- Eight upright columns round an induction coil lead its magnetic flux back outside, away from the steel shell. This part is a third of a column: 24 a furnace, 1,440 a year.
- The coil has ten turns and runs at up to 1,200 V and about 10 kHz. There is no cooling water for the columns.
- Three pieces stand end to end from the hearth and make 450 mm. Gaps between them would weaken the flux path.
- The front lies flat on an insulating pad, 213 mm from the coil's axis.
- A folded steel clamp holds the column from behind. It is 61 mm wide inside, with 3 mm radii in its corners, and the column is bedded in it with silicone.
- The clamp's back may stand up to 47 mm behind the pad, including its own 3 mm of steel.
- Two screws press the column against the coil with 8.4 kN in all.

At 10 kHz, laminated steel would need water cooling. Manganese-zinc ferrite hardly conducts, so eddy currents stay small and the column can do without. I estimate 15 W of loss in each column, still to be tested.

The section is 60 × 35 mm. The coil's flux is 1,200 / (4.44 × 10,000 × 10) = 2.7 mWb. Shared by eight columns of 2,100 mm², that is 0.16 T on average, well below saturation.

Ferrite is pressed from powder and fired, and it shrinks and warps on the way. A plain block 150 mm long is easier to keep straight than a 450 mm bar. The ends are ground, so that three blocks butt without an air gap.

The 60 mm width leaves 0.5 mm of silicone on each side in the clamp. Chamfers of 3 mm on the rear edges clear the clamp's inside radii, and the front edges are rounded to 1 mm against chipping. The screws load the brittle block in compression.

The model, in build123d:

```python
"""Yoke. One of three blocks of power ferrite that stand end to end in a clamp, and carry the flux outside the coil.
At 0.16 T and 10 kHz the three lose about 15 W, and so need no water."""

from math import acos, sin, tan
from build123d import *

HEARTH_Z = 320
COLLAR_Z = 770
COIL_BORE = 380
COIL_TUBE = (20, 30)
COIL_OUT = COIL_BORE / 2 + COIL_TUBE[0]
YOKE_W = 60
YOKE_T = 35
YOKE_PAD_T = 3
YOKE_CLAMP = (25, 3)
YOKE_R = (COIL_OUT + YOKE_PAD_T, COIL_OUT + YOKE_PAD_T + YOKE_T)
YOKE_BLOCKS = 3
YOKE_BLOCK = (COLLAR_Z - HEARTH_Z) / YOKE_BLOCKS
PX = (1, 0, 0)
PY = (0, 1, 0)
UP = (0, 0, 1)


def rounded(corners):
    """A face through corners (u, v), or (u, v, radius) where the corner is round."""
    points, stops, edges = [Vector(c[0], c[1]) for c in corners], [], []
    for k, (corner, p) in enumerate(zip(corners, points)):
        if len(corner) < 3 or not corner[2]:
            stops.append([p])
            continue
        back, on = (points[k - 1] - p).normalized(), (points[(k + 1) % len(points)] - p).normalized()
        half = acos(back.dot(on)) / 2
        leg = corner[2] / tan(half)
        stops.append([p + back * leg, p + (back + on).normalized() * corner[2] * (1 / sin(half) - 1), p + on * leg])
    for this, following in zip(stops, stops[1:] + stops[:1]):
        if len(this) == 3:
            edges.append(Edge.make_three_point_arc(*this))
        if (following[0] - this[-1]).length > 1e-6:
            edges.append(Edge.make_line(this[-1], following[0]))
    return Face(Wire(edges))


def prism(corners, axis, start, end, mode=Mode.ADD):
    """Extrudes an outline along an axis; u and v are y and z along X, x and z along Y, x and y along Z."""
    plane, way = {"X": (Plane.YZ.offset(start), PX), "Y": (Plane.XZ.offset(-start), PY), "Z": (Plane.XY.offset(start), UP)}[axis]
    extrude(plane * rounded(corners), end - start, dir=way, mode=mode)


(front, back), half, cut = YOKE_R, YOKE_W / 2, YOKE_CLAMP[1]
with BuildPart() as part:
    prism([(front, -half, 1), (back - cut, -half), (back, cut - half), (back, half - cut), (back - cut, half), (front, half, 1)], "Z", 0, YOKE_BLOCK)

result = part.part
```
